Upper body of a vacuum rotation stage: it holds the bearing's outer ring and keeps bearing oil off a dry motor below. Heights are from its joint with the base; angles from +x.

- Base: 45 square, corners cut at 26 from the axis, open inside 35 mm. Its motor pocket, 20 wide, runs on to 21.3 from the axis at 135 deg, two pockets for the motor's feet, 4.6 wide, run out to 21.7 at 97 and 173 deg, and a cable slot, 9.6 wide at x = 5.6, goes out through the +y side; none of these supports the part above. Eight countersunk M1.6 screws, heads 3 mm, at (±20.5, ±12) and (±12, ±20.5). Two 2.5 mm dowels at radius 22.5, 45 and 225 deg, stand 5 up.
- Bearing 30 x 37 x 4, underside at 0.8; the gap between its rings runs from 32.3 to 34.7 diameter.
- Clamping ring, M39 x 0.5, from 4.8 to 6.7.
- Rotor: 31.2 diameter below the bearing; a 45 mm platter turns above, underside at 7.0.

The bearing brings 20 N down, 59 N sideways and a 0.4 N m tilting moment. Bake 80 C, no trapped gas, 300 a year.

The bearing needs support all round, so its outer ring stands on an unbroken shoulder, 35.2 to 37 in diameter and 0.8 above the joint. Seat, shoulder and M39 thread are turned in one chucking so that they run true; the rest is milled from 6061.

Inward, the shoulder goes on as a lip with a 31.6 bore, 0.2 from the rotor. A trough in it, 32.2 to 35.2, lies under the whole gap between the rings and catches oil before it reaches the motor.

The top is at 6.8, which leaves 0.2 under the platter. Top and shoulder are held to ±0.04, because that gap depends on both. The screw heads are sunk 0.2 below the top.

The dowel holes are reamed to 2.53, a sliding fit, and are 5.5 deep. A 0.8 hole from each to the top lets the gas out.

The run-out groove of the M39 thread needs its own way out: without one, bearing, clamping ring and thread shut in over 90 mm³ of gas. A 0.8 hole runs from the +x side into the groove, at y = 0 and 4.65 above the joint. That is the middle of the groove, which is 0.9 high, so the hole cuts neither seat nor thread.

The model, in build123d:

```python
"""Housing. Holds the bearing's outer ring all round. Lip and trough keep its oil from the motor; they and the rotor's 31.2 mm part below the bearing get a barrier film.
Drawn at its height in the stage: the joint with the base is at z = 13.5."""

from math import cos, radians, sin
from build123d import *

SIDE = 45
ACROSS_CORNERS = 52
CORNER_R = 3
SEAM_Z = 13.5
HOUSING_H = 6.8
HOUSING_TOP = SEAM_Z + HOUSING_H
EDGE = 0.5  # chamfer on the outer edges
SEAM_EDGE = 0.1
LEAD_IN = 0.3
HOUSING_SCREW_AT = (20.5, 12)  # across and along a side
DOWEL_R = 22.5
DOWEL_ANGLES = (45, 225)
M16_CLEAR = 1.8
RUN_OUT_W = 0.9
FLAT_HEAD_D, FLAT_HEAD_RIM = 3, 0.25  # ISO 7046 M1.6
HEAD_RECESS, HEAD_SINK = 3.3, 0.2
PIN_SLIP = 2.53
DOWEL_PROUD = 5
DOWEL_ROOM = DOWEL_PROUD + 0.5
PIN_DRILL, PIN_DRILL_PAST = 2.3, 0.5  # before reaming
AIR_HOLE = 0.8  # vents a blind pin hole, and the thread's run-out
DOWEL_VENT_R = 21.8  # under the platter
BEARING_OD = 37
BEARING_W = 4
SHOULDER_T = 0.8  # the housing's own unbroken shoulder, under the outer ring
BEARING_Z = SEAM_Z + SHOULDER_T
BEARING_TOP = BEARING_Z + BEARING_W
LIP_BORE, LIP_TOP = 31.6, BEARING_Z - 0.2  # the shoulder runs on inward as a lip, between the bearing and the motor
TROUGH_ID, TROUGH_W, TROUGH_Z = 32.2, 1.5, BEARING_Z - 0.4  # in the lip, under the whole gap between the rings
TROUGH_OD = TROUGH_ID + 2 * TROUGH_W
RETAINER_D = 39
SEAT_TOP = BEARING_TOP - 0.6  # the retainer stands clear of it, and bears on the outer ring only
RUN_OUT_D = RETAINER_D + 0.2


def polar(r, angle):
    return (r * cos(radians(angle)), r * sin(radians(angle)))


def turned(x, y, angle):
    return (x * cos(radians(angle)) - y * sin(radians(angle)), x * sin(radians(angle)) + y * cos(radians(angle)))


QUARTERS = (0, 90, 180, 270)
HOUSING_HOLES = [turned(HOUSING_SCREW_AT[0], s * HOUSING_SCREW_AT[1], a) for a in QUARTERS for s in (-1, 1)]
DOWEL_HOLES = [polar(DOWEL_R, a) for a in DOWEL_ANGLES]
DOWEL_VENTS = [polar(DOWEL_VENT_R, a) for a in DOWEL_ANGLES]
STANDING = (Align.CENTER, Align.CENTER, Align.MIN)
HANGING = (Align.CENTER, Align.CENTER, Align.MAX)


def level(z, angle=0):
    """The sketch plane at height z, turned about the axis."""
    return Plane(origin=(0, 0, z), x_dir=(*polar(1, angle), 0), z_dir=(0, 0, 1))


def at_height(places, z):
    return [(x, y, z) for x, y in places]


def rim(part, z):
    """The outer edges of the part's flat face at height z."""
    flats = part.faces().filter_by(Plane.XY).filter_by_position(Axis.Z, z - 0.01, z + 0.01)
    return flats.sort_by(SortBy.AREA)[-1].outer_wire().edges()


def corners_at(sketch, *places):
    """The sketch's corners nearest to these (r, z) or (x, y) places."""
    return [sketch.vertices().sort_by_distance((*p, 0))[0] for p in places]


def body_outline():
    with BuildSketch() as body:
        Rectangle(SIDE, SIDE)
        Rectangle(ACROSS_CORNERS, ACROSS_CORNERS, rotation=45, mode=Mode.INTERSECT)
        fillet(body.vertices(), CORNER_R)
    return body.sketch


def flat_head_holes(places, face_z):
    """Recess, 90 degree seat and clearance hole for M1.6 countersunk screws."""
    with Locations(*at_height(places, face_z - HEAD_SINK - FLAT_HEAD_RIM)):
        Cylinder(HEAD_RECESS / 2, 1, align=STANDING, mode=Mode.SUBTRACT)
        CounterSinkHole(M16_CLEAR / 2, FLAT_HEAD_D / 2, counter_sink_angle=90)


def pin_lead_in(places, face_z, d, from_below=False):
    with Locations(*[Location(p, (180 * from_below, 0, 0)) for p in at_height(places, face_z)]):
        Cone(d / 2, d / 2 + LEAD_IN, LEAD_IN, align=HANGING, mode=Mode.SUBTRACT)


lip, seat, thread = LIP_BORE / 2, BEARING_OD / 2, RETAINER_D / 2
with BuildSketch() as bore:  # lip, trough, shoulder, H7 seat, run-out and thread
    Polygon((0, SEAM_Z), (lip, SEAM_Z), (lip, LIP_TOP), (TROUGH_ID / 2, LIP_TOP), (TROUGH_ID / 2, TROUGH_Z), (TROUGH_OD / 2, TROUGH_Z),
            (TROUGH_OD / 2, BEARING_Z), (seat, BEARING_Z), (seat, SEAT_TOP), (thread, SEAT_TOP), (thread, HOUSING_TOP), (0, HOUSING_TOP), align=None)
    chamfer(corners_at(bore.sketch_local, (seat, SEAT_TOP)), LEAD_IN)
    with Locations((0, SEAT_TOP)):
        Rectangle(RUN_OUT_D / 2, RUN_OUT_W, align=Align.MIN)
with BuildPart() as housing:
    with BuildSketch(level(SEAM_Z)):
        add(body_outline())
    extrude(amount=HOUSING_H)
    chamfer(rim(housing.part, HOUSING_TOP), EDGE)
    chamfer(rim(housing.part, SEAM_Z), SEAM_EDGE)
    with BuildSketch(Plane.XZ):
        add(bore.sketch)
    revolve(axis=Axis.Z, mode=Mode.SUBTRACT)
    flat_head_holes(HOUSING_HOLES, HOUSING_TOP)
    with Locations(*at_height(DOWEL_HOLES, SEAM_Z)):  # reamed
        Cylinder(PIN_SLIP / 2, DOWEL_ROOM, align=STANDING, mode=Mode.SUBTRACT)
        Cylinder(PIN_DRILL / 2, DOWEL_ROOM + PIN_DRILL_PAST, align=STANDING, mode=Mode.SUBTRACT)
    with Locations(*at_height(DOWEL_VENTS, HOUSING_TOP)):
        Hole(AIR_HOLE / 2, HOUSING_H - DOWEL_ROOM)
    pin_lead_in(DOWEL_HOLES, SEAM_Z, PIN_SLIP, from_below=True)
    # vent from the +x side into the thread's run-out
    with BuildSketch(Plane(origin=(SIDE / 2, 0, SEAT_TOP + RUN_OUT_W / 2), z_dir=(1, 0, 0))):
        Circle(AIR_HOLE / 2)
    extrude(amount=(RETAINER_D - SIDE) / 2, mode=Mode.SUBTRACT)

result = housing.part
```
